The left sleeve of a robot waitress is a cover in two halves. Yours is the half toward the body. Datum: the floor under the neck's axis; x to her left.

- It meets the outer half on the plane x = 175 mm and the torso on x = 143.
- At the shoulder it opens into the torso, from about 1036 to 1227 mm up and about 107 mm front to rear at its widest.
- The upper arm hangs down to an elbow at about 848 up; the forearm reaches forward, its top level at 923, to a rounded hand about 347 ahead.
- Inside runs a 25 mm steel tube on x = 184, with a 3 mm sensor lead beside it on x = 165. The lead leaves toward the trays at the wrist, 207 ahead and 899 up.

The steel carries the trays. The shell meets only hands and cleaning cloths. 300 a year.

Between the two planes the part is a shallow dish, 32 mm deep, so it forms easily from one sheet. I choose vacuum-formed ABS with a 3.5 mm wall, painted. That is stiff enough for a guest's grip, as the tube takes the load.

The sections narrow from the seam at x = 175 toward the body, which lets the dish leave its tool. At the shoulder the form would run on into the torso, so it is cut off flat at x = 143 and leaves the opening. Lower down the arm is slimmer and closes before it reaches that plane.

At the wrist the wall's inside lies at about x = 156. The tube begins at 171.5, so the sensor lead has some 16 mm to run in. It comes out through a 10 mm hole, drilled after forming.

The model, in CadQuery:

```python
"""Left arm inner shell."""

import math
import cadquery as cq

ARM_WALL = 3.5
SEAM = 0.08
DRAFT_LEAD = 0.6  # each half is widest this far beyond its parting
RING_POINTS = 48
NECK_Z = 1305
SHOULDER_X, ARM_X = 143, 175
ARM = [(-55, 1165, 55, 1165, 49, 140), (-54, 1125, 54, 1125, 50, 95), (-50, 1080, 50, 1080, 49, 55), (-46, 1025, 47, 1025, 48, 31), (-42, 985, 46, 985, 47, 30), (-39, 950, 45, 938, 47, 30), (-40, 938, 42, 888, 46, 30),
       (-43, 930, 22, 857, 46, 29), (-51, 925, -25, 848, 45, 29), (-68, 923, -68, 852, 44, 28), (-130, 923, -130, 864, 41, 26), (-200, 923, -200, 876, 38, 23), (-260, 923, -260, 880, 41, 24), (-305, 923, -305, 882, 41, 24)]
SHOULDER_DOME, HAND_DOME = 64, 42
ARM_PORT, ARM_PORT_D = (-207, 899), 10  # y and z of the cable holes in the wrist


def even(rows, count, step):
    """Rows at even steps, on curves that pass through the given ones and never overshoot them."""
    steps = [step(a, b) for a, b in zip(rows, rows[1:])]
    rates = [[(v - u) / h for u, v in zip(a, b)] for a, b, h in zip(rows, rows[1:], steps)]
    slopes = [rates[0], *([2 * p * q / (p + q) if p * q > 0 else 0 for p, q in zip(a, b)] for a, b in zip(rates, rates[1:])), rates[-1]]
    out = []
    for i in range(count):
        s, k = i * sum(steps) / (count - 1), 0
        while k < len(steps) - 1 and s > steps[k]:
            s, k = s - steps[k], k + 1
        t, h = s / steps[k], steps[k]
        out.append([(1 + 2 * t) * (1 - t) ** 2 * a + t * (1 - t) ** 2 * h * p + t * t * (3 - 2 * t) * b + t * t * (t - 1) * h * q
                    for a, b, p, q in zip(rows[k], rows[k + 1], slopes[k], slopes[k + 1])])
    return out


def ring(centre, across, deep, full=2):
    """Evenly spread points round a section with the half axes across and deep, starting on the side away from deep."""
    fine = [(t := math.sin(k * math.pi / 400), math.sqrt(1 - t ** full)) for k in range(201)]
    run = [0]
    for a, b in zip(fine, fine[1:]):
        run.append(run[-1] + math.dist(a, b))
    quarter = []
    for k in range(RING_POINTS // 4):
        s = run[-1] * k / (RING_POINTS // 4)
        i = sum(r <= s for r in run) - 1
        quarter.append([u + (v - u) * (s - run[i]) / (run[i + 1] - run[i]) for u, v in zip(fine[i], fine[i + 1])])
    half = [*((u, -v) for u, v in quarter), (1, 0), *quarter[:0:-1]]
    return [centre + across * (u * way) + deep * (v * way) for way in (1, -1) for u, v in half]


def skin(rings, inset):
    """The solid lofted through the rings, or the one that lies inset inside it all over. It is true to a little past the parting."""
    middle, moved = [sum(r, cq.Vector()) * (1 / RING_POINTS) for r in rings], []
    for i, points in enumerate(rings):
        before, after = rings[max(i - 1, 0)], rings[min(i + 1, len(rings) - 1)]
        normals = [(points[(k + 1) % RING_POINTS] - points[k - 1]).cross(after[k] - before[k]).normalized() for k in range(RING_POINTS)]
        outward = math.copysign(1, sum(n.dot(p - middle[i]) for n, p in zip(normals, points)))
        moved.append([p - n * (inset * outward) for p, n in zip(points, normals)])
    for i in (0, -1):  # flat ends
        axis = (rings[i][0] - middle[i]).cross(rings[i][RING_POINTS // 4] - middle[i]).normalized()
        level = sum(p.dot(axis) for p in moved[i]) / RING_POINTS
        moved[i] = [p + axis * (level - p.dot(axis)) for p in moved[i]]
    first, last = RING_POINTS // 4 - 3, RING_POINTS * 3 // 4 + 3
    wires = [
        cq.Wire.assembleEdges([
            cq.Edge.makeSpline(r[first:last + 1], parameters=list(range(last - first + 1))),
            cq.Edge.makeLine(r[last], r[0]),
            cq.Edge.makeLine(r[0], r[first]),
        ])
        for r in moved
    ]
    return cq.Workplane(obj=cq.Solid.makeLoft(wires))


def dome(row, dy, dz):
    """Rows that close the arm beyond a row, from the tip inward."""
    y0, z0, y1, z1, outer, inner = row
    y, z, rows = (y0 + y1) / 2, (z0 + z1) / 2, []
    for angle in (12, 20, 30, 45, 60, 75):
        f, g = math.sin(math.radians(angle)), math.cos(math.radians(angle))
        rows.append((y + (y0 - y) * f + dy * g, z + (z0 - z) * f + dz * g, y + (y1 - y) * f + dy * g, z + (z1 - z) * f + dz * g, outer * f, inner * f))
    return rows


def arm_body(half, inset=0):
    """The left arm from shoulder to hand: half 1 is the outer one, -1 the inner."""
    rows = even([*dome(ARM[0], 0, SHOULDER_DOME), *ARM, *dome(ARM[-1], -HAND_DOME, 0)[::-1]], 70, lambda a, b: math.dist(a[:4], b[:4]) / min(math.dist(b[:2], b[2:4]), 80))
    return skin([ring(cq.Vector(ARM_X - half * DRAFT_LEAD, (y0 + y1) / 2, (z0 + z1) / 2), cq.Vector(0, (y1 - y0) / 2, (z1 - z0) / 2), cq.Vector(outer if half > 0 else -inner, 0, 0), 2.2 if half > 0 else 2)
                 for y0, z0, y1, z1, outer, inner in rows], inset)


def block(x0, x1, y0, y1, z0, z1):
    """A box between its limits."""
    return cq.Workplane("XY", origin=(x0, y0, z0)).box(x1 - x0, y1 - y0, z1 - z0, centered=False)


def wall(outer, inner, trim):
    """The wall between two bodies, as far as it lies within trim."""
    return outer.intersect(trim).cut(inner)


arm = wall(arm_body(-1), arm_body(-1, ARM_WALL), block(SHOULDER_X + SEAM, ARM_X - SEAM, -400, 400, 800, NECK_Z))
port = cq.Workplane("YZ", origin=(ARM_X, *ARM_PORT)).circle(ARM_PORT_D / 2).extrude(60, both=True)

result = arm.cut(port)
```
